8,000 tyres a year are needed for a classroom car that drives on tables, paper and ramps. The axle is 21.5 mm above the floor. Measured from the wheel's middle plane, the hub has a seat on each side, 26.4 mm in diameter, from 4.4 to 6.7 mm out. Beyond each seat is a lip of 27.6 mm, ending at 7.5 mm, and inside each a flange of 32 mm, 1.4 mm thick. The tyre turns in an arch of 23.4 mm radius centred 1 mm above the axle, and a circuit board's edge is 10 mm inward of the middle plane. Each wheel carries 40 N when a pupil leans on the car above the axle, and its motor can give 0.049 N m. The tyre must stay on without glue.

The axle height fixes the diameter at 43 mm, and the board's edge allows a width of 18 mm with 1 mm to spare. Natural rubber grips well and stretches far enough to be fitted: the first bead has to pass the 32 mm flanges, 26% over its own bore.

Each bead has a 25.4 mm bore, so it sits on its seat with 1 mm of stretch, between lip and flange. Between the beads the tyre is hollow, which makes room for the flanges and saves rubber. The tread is 2.8 mm thick and the sidewalls 2.3 mm. The hub ends up 1.5 mm inside the tyre's faces, so the rubber touches a wall first.

Twenty S-shaped grooves, 2.4 mm wide and 1.2 mm deep, cross the tread, with a low bar tying the blocks together at the middle. The tyre is pressed round a loose core and then stretched off it.

CAD program (build123d, mm):

```python
"""Tyre."""

from build123d import *

SIDES = (1, -1)  # the two ways along the axle (z) from the middle plane
TYRE_D, TYRE_W, TYRE_SHOULDER, TYRE_CROWN = 43, 18, 3.2, 0.3
TYRE_WALL, SIDEWALL, BEAD_H, TYRE_MOUTH_D = 2.8, 2.3, 1.8, 29.2  # hollow section
GROOVES, GROOVE_W, GROOVE_DEPTH, GROOVE_WAVE, GROOVE_END_D = 20, 2.4, 1.2, 1.3, 37.4
TIE_W, TIE_H = 0.8, 0.7  # bar across the middle of each groove
HUB_D = 27.6
HUB_W = 15
BEAD_SEAT_D = 26.4
BEAD_W = 2.3
RIM_LIP = 0.8
FLANGE_D = 32
BEAD_OUT = HUB_W / 2 - RIM_LIP
BEAD_IN = BEAD_OUT - BEAD_W
TYRE_STRETCH = 1


def round_corners(sketch, corners):
    """Fillets each corner (x, y, radius) of the sketch that is being built."""
    for x, y, radius in corners:
        if radius:
            fillet(sketch.vertices().sort_by_distance((x, y, 0))[0], radius)


def outline(corners):
    """A face through corners (x, y, radius)."""
    turn = sum(a[0] * b[1] - b[0] * a[1] for a, b in zip(corners, [*corners[1:], corners[0]]))
    with BuildSketch(mode=Mode.PRIVATE) as face:
        Polygon(*[c[:2] for c in (corners if turn > 0 else reversed(corners))], align=None)
        round_corners(face, corners)
    return face.sketch


def tread_section():
    """Half section of the tyre's outside, slightly crowned; x is the radius."""
    edge = TYRE_D / 2 - TYRE_CROWN
    with BuildSketch(mode=Mode.PRIVATE) as section:
        with BuildLine():
            ThreePointArc((edge, -TYRE_W / 2), (TYRE_D / 2, 0), (edge, TYRE_W / 2))
            Polyline((edge, TYRE_W / 2), (0, TYRE_W / 2), (0, -TYRE_W / 2), (edge, -TYRE_W / 2))
        make_face()
        round_corners(section, [(edge, side * TYRE_W / 2, TYRE_SHOULDER) for side in SIDES])
    return section.sketch


def groove_floor():
    """Half section of what stays under a groove, with the tie bar in its middle."""
    floor, end = TYRE_D / 2 - GROOVE_DEPTH, GROOVE_END_D / 2
    half = [(0, TYRE_W, 0), (end, TYRE_W, 0), (end, TYRE_W / 2 - 0.7, 0), (floor - TYRE_CROWN / 2, TYRE_W / 2 - 2.2, 0), (floor, TIE_W / 2, 0), (floor + TIE_H, TIE_W / 2, 0)]
    return outline([*half, *((r, -z, f) for r, z, f in reversed(half))])


def tyre_room():
    """Half section of the bore and the hollow between the beads."""
    bead, inside, wall = (BEAD_SEAT_D - TYRE_STRETCH) / 2, TYRE_D / 2 - TYRE_WALL, TYRE_W / 2 - SIDEWALL
    half = [(0, TYRE_W / 2, 0), (TYRE_MOUTH_D / 2, TYRE_W / 2, 0), (HUB_D / 2, BEAD_OUT, 0), (bead, BEAD_OUT, 0.3),
            (bead, BEAD_IN, 0.3), (bead + BEAD_H, BEAD_IN, 0.5), (FLANGE_D / 2, wall, 1), (inside, wall, 1.5)]
    return outline([*half, *((r, -z, f) for r, z, f in reversed(half))])


def tyre_body():
    """The tyre's outside, with its tread."""
    reach = TYRE_W / 2 + 0.3
    with BuildPart(mode=Mode.PRIVATE) as groove:
        with BuildSketch(Plane.YZ.offset(TYRE_D / 2 + 1)):  # an S across the tread
            with BuildLine():
                for edge in (-GROOVE_W / 2, GROOVE_W / 2):
                    for side in SIDES:
                        ThreePointArc((edge, 0), (edge + side * GROOVE_WAVE, side * reach / 2), (edge, side * reach))
                for side in SIDES:
                    Line((-GROOVE_W / 2, side * reach), (GROOVE_W / 2, side * reach))
            make_face()
        extrude(amount=TYRE_SHOULDER + 2, dir=(-1, 0, 0))
        with BuildSketch(Plane.YZ):
            add(groove_floor())
        revolve(axis=Axis.Z, mode=Mode.SUBTRACT)
    with BuildPart(mode=Mode.PRIVATE) as body:
        with BuildSketch(Plane.XZ):
            add(tread_section())
        revolve(axis=Axis.Z)
        with PolarLocations(0, GROOVES):
            add(groove.part, mode=Mode.SUBTRACT)
    return body.part


with BuildPart() as tyre:
    add(tyre_body())
    with BuildSketch(Plane.XZ):
        add(tyre_room())
    revolve(axis=Axis.Z, mode=Mode.SUBTRACT)

result = tyre.part
```
